- Removable piece of a walking floor, over a machine drive that needs service.
- Datum: where the centrelines of two steel joists cross at a right angle. One runs along x, the other along y. Both are 60 mm wide. Their centrelines are seams too: the next floor pieces start 1 mm beyond them.
- The far side rests on an edge beam whose inner face is at y = 520. The beam's top corner is rounded to 6 mm. A fixed board starts at y = 529.
- The slanted side is a seam over a third 60 mm joist, from (1039, 0) to (734, 529).
- The steel's top lies 21 mm below the finished floor.
- M6 threads in the steel at (15, 60), (15, 460) and (900, 15).
- In one place of three, a cable duct 100 mm wide lies on the floor along the y joist, over the piece to x = 50 and y = 510. Four wood screws hold it to the next floor pieces, and cables plug into its end.
- A person of 900 N may stand anywhere. Nothing may stick up to trip on.
- One fitter must be able to lift it out from above.
- Indoors, 30 a year.

The hatch must lie flush, carry a person and still be light enough to lift. Plywood 21 mm thick fills the height exactly, and the piece weighs about 6.5 kg.

The clear span is 520 − 30 = 490 mm. A person in the middle gives 900 × 0.49 / 4 = 110 N m. Spread over 300 mm of width, that is 5 MPa.

The outline keeps 1 mm from each seam line and 2 mm from the fixed board, so it drops in without jamming. On three sides it reaches 29 mm over a joist, but only 7 mm over the edge beam, where the rounded corner leaves 1 mm of flat seat. That side must be load-tested.

Three countersunk holes take M6 screws with their heads flush. A plain 12 mm hole at (840, 60) takes a lifting hook. The drive lies open once the piece is out, so in all three places the fitter must first switch off the power and lock the switch. Where the cable duct lies, it hides the two screws at x = 15 and blocks the lift. There the fitter must then unplug the duct's end, undo the duct's four screws and set it aside. The whole outline and all holes are routed in one setting.

CAD program (CadQuery, mm):

```python
"""Right hatch. The brief's datum is at x = 0, y = 1200 here; z = 0 is the underside, on the steel, and z = 21 the finished floor."""

import math
import cadquery as cq


def cos(degrees):
    return math.cos(math.radians(degrees))


LONG_SIDE = 1750
FLOOR_T = 21
SEAM = 1500
SEAM_SCREW = 15
RAIL_W = 40
HATCH_Y = 1200
HATCH_SCREWS = (1260, 1660)


def to_seam(y, short=0):
    """The x of the slanted seam at this y, or of a line that runs so much short of the seam."""
    return (SEAM - short - y / 2) / cos(30)


HATCH_SCREW_X = 900
PANEL_GAP = 1
RAIL_INSIDE = LONG_SIDE - RAIL_W / 2 - PANEL_GAP

inner, outer = HATCH_Y + PANEL_GAP, RAIL_INSIDE - 2 * PANEL_GAP
outline = [(PANEL_GAP, inner), (to_seam(inner, PANEL_GAP), inner), (to_seam(outer, PANEL_GAP), outer), (PANEL_GAP, outer)]
screws = [(SEAM_SCREW, y) for y in HATCH_SCREWS] + [(HATCH_SCREW_X, HATCH_Y + SEAM_SCREW)]

result = (
    cq.Workplane("XY")
    .polyline(outline)
    .close()
    .extrude(FLOOR_T)
    .faces(">Z")
    .workplane(origin=(0, 0, 0))
    .pushPoints(screws)
    .cskHole(6.6, 2 * 1.12 * 6, 90)  # countersink for an ISO 10642 head
    .pushPoints([(HATCH_SCREW_X - 60, HATCH_SCREWS[0])])
    .hole(12)  # a hook lifts it by the plain hole
)
```
